- Hollow shaft that joins motor, brake and encoder to a robot joint's reducer. 240 a year.
- Datum: the back of the reducer's flange, z positive towards the output.
- A fixed length of cable sleeve, Ø23, passes through it and turns separately.
- Reducer's input hub: bore 34, z = −17 to 2, with two M3 set screws at right angles at z = −14.5. It locates the shaft.
- Magnet ring, bonded: bore 33.06, z = −43.5 to −17.5.
- Rear ball bearing 30 × 42 × 7, z = −56 to −49.
- Brake disc and encoder ring: bore 29.04, from z = −56 back to −81. The disc is keyed by a flat; both must come off for service.
- About 2 N m either way at 5,700 rpm.

The shaft gets thinner towards the back, so the magnets and everything behind them slide on from the rear: 34, 33, 30 and 29 mm. The small step at 34 is the stop for the magnets, and the one at 33 for the bearing.

A 25 mm bore leaves 1 mm round the cable sleeve. The wall is then 2 mm at the back, and 1.5 under the brake's flat, where only the braking torque of about 2 N m passes.

The hub seat is ground to 34.01 mm, for a shrink fit of 0.01. So light a fit depends on a few microns, so two flats, 0.5 mm deep and at right angles, take the set screws that lock it. The bearing seat is ground to 30.008 mm.

One long flat at the rear keys the brake disc, and also takes the encoder ring's set screw, so a burr there won't stop the ring from coming off. At one depth throughout it could stop the disc, though, which must pass the same spot with its own flat only 0.02 mm above the shaft's. So the flat is cut 0.3 mm deeper from z = −77, where the ring begins, to the rear end at −81. A burr then has 0.32 mm of room under the disc, and both come off. This leaves a wall of 1.2 mm under the set screw, behind the disc, where no braking torque passes.

C45 turns and grinds well; the shaft is turned from bar.

The part in FreeCAD (millimetres):

```python
"""Rotor shaft 25."""

import FreeCAD as App
import Part
from FreeCAD import Vector

X, Y, Z = Vector(1, 0, 0), Vector(0, 1, 0), Vector(0, 0, 1)
LEAD_IN = 0.5
FLAT = 0.5
RING_RELIEF = 0.3  # the rear flat is that much deeper under the encoder ring, so that the brake disc passes a burr from the ring's set screw
SHAFT_PRESS = 0.008


def section(points):
    """The half section of a round piece about Z, through corners (radius, z)."""
    corners = [Vector(r, 0, z) for r, z in points]
    return Part.Face(Part.makePolygon(corners + corners[:1]))


def block(x0, x1, y0, y1, z0, z1):
    return Part.makeBox(x1 - x0, y1 - y0, z1 - z0, Vector(x0, y0, z0))


class Drive:
    """A strain-wave unit with its frameless motor, brake and encoder. Z points to the output, from the back of the unit's flange."""

    def __init__(self, pilot, stator, bearing, brake, hollow):
        self.pilot = pilot  # diameter, length
        self.stator = stator  # outside, bore, length with its windings
        self.bearing = bearing  # name, bore, outside, width
        self.brake = brake  # diameter, length, bolt circle, thread
        self.hollow = hollow  # bore of the rotor shaft; diameter of the cable sleeve, and its length beyond the output

    stator_front = property(lambda s: -s.pilot[1] - WINDING_GAP)
    stator_back = property(lambda s: s.stator_front - s.stator[2])
    bearing_front = property(lambda s: s.stator_back - WINDING_GAP)
    bearing_back = property(lambda s: s.bearing_front - s.bearing[3])
    housing_back = property(lambda s: s.bearing_back - 2.5)
    brake_back = property(lambda s: s.housing_back - s.brake[1])
    back = property(lambda s: s.brake_back - ENCODER_L)
    wave_seat = property(lambda s: s.bearing[1] + 4)  # bore of the wave generator's hub
    wave_screw_z = property(lambda s: -s.pilot[1] - WAVE_HUB_L / 2)
    magnet_front = property(lambda s: s.stator_front - END_TURN)


ENCODER_L = 8
WINDING_GAP, END_TURN = 2.5, 3  # from the potted windings to any metal; their length beyond the laminations
WAVE_PRESS, WAVE_HUB_L, WAVE_WAYS, WAVE_FLAT_W, SHAFT_TIP = 0.01, 5, (Y, X), 4.763, 2
D25 = Drive(pilot=(78, 12), stator=(76, 46, 32), bearing=("6806", 30, 42, 7), brake=(66, 18, 56, 3), hollow=(25, 23, 11))


def stepped(outside, inside=(), c=LEAD_IN):
    """Corners of a turned section from its steps (diameter, z from, z to), lowest first, with a lead-in on every outer edge."""
    def chain(steps, way):
        corners = []
        for k, (d, z0, z1) in enumerate(steps):
            r, free = d / 2, [not 0 <= j < len(steps) or way * (d - steps[j][0]) > 2.5 * c for j in (k - 1, k + 1)]
            corners += [(r - way * c, z0), (r, z0 + c)] if d and free[0] else [(r, z0)]
            corners += [(r, z1 - c), (r - way * c, z1)] if d and free[1] else [(r, z1)]
        return corners

    return chain(outside, 1) + chain(inside or [(0, outside[0][1], outside[-1][2])], -1)[::-1]


def ground_seats(d):
    """The rotor shaft's seats for bearing and wave generator: diameter, from, to."""
    return (d.bearing[1] + SHAFT_PRESS, d.bearing_back, d.bearing_front), (d.wave_seat + WAVE_PRESS, d.magnet_front, SHAFT_TIP)


def shaft_section(d):
    bore, end = d.bearing[1], d.back + 3.5
    bearing, wave = ground_seats(d)
    return stepped([(bore - 1, end, d.bearing_back), bearing, (bore + 3, d.bearing_front, d.magnet_front), wave], [(d.hollow[0], end, SHAFT_TIP)], 0.3)


def brake_flat(d):
    """The flat on which the brake's hub is keyed: its height over the axis, and its shoulder."""
    return (d.bearing[1] - 1) / 2 - FLAT, d.bearing_back - 1


def wave_flat(d, way):
    """The middle of the flat under a set screw of the wave generator."""
    return way * (d.wave_seat / 2 - FLAT) + Z * d.wave_screw_z


d = D25

y, shoulder = brake_flat(d)
shaft = section(shaft_section(d)).revolve(Vector(0, 0, 0), Z, 360)
shaft = shaft.cut(block(-10, 10, y, y + 5, d.back, shoulder))
shaft = shaft.cut(block(-10, 10, y - RING_RELIEF, y + 5, d.back, d.brake_back - 0.5))  # as far as the encoder ring reaches
for way in WAVE_WAYS:
    middle, along, across = wave_flat(d, way), Z * (WAVE_FLAT_W / 2), way.cross(Z) * 10
    corners = [middle - along - across, middle + along - across, middle + along + across, middle - along + across]
    flat = Part.Face(Part.makePolygon(corners + corners[:1]))
    shaft = shaft.cut(flat.extrude(way * (2 * FLAT)))

result = shaft
Part.show(result)
```
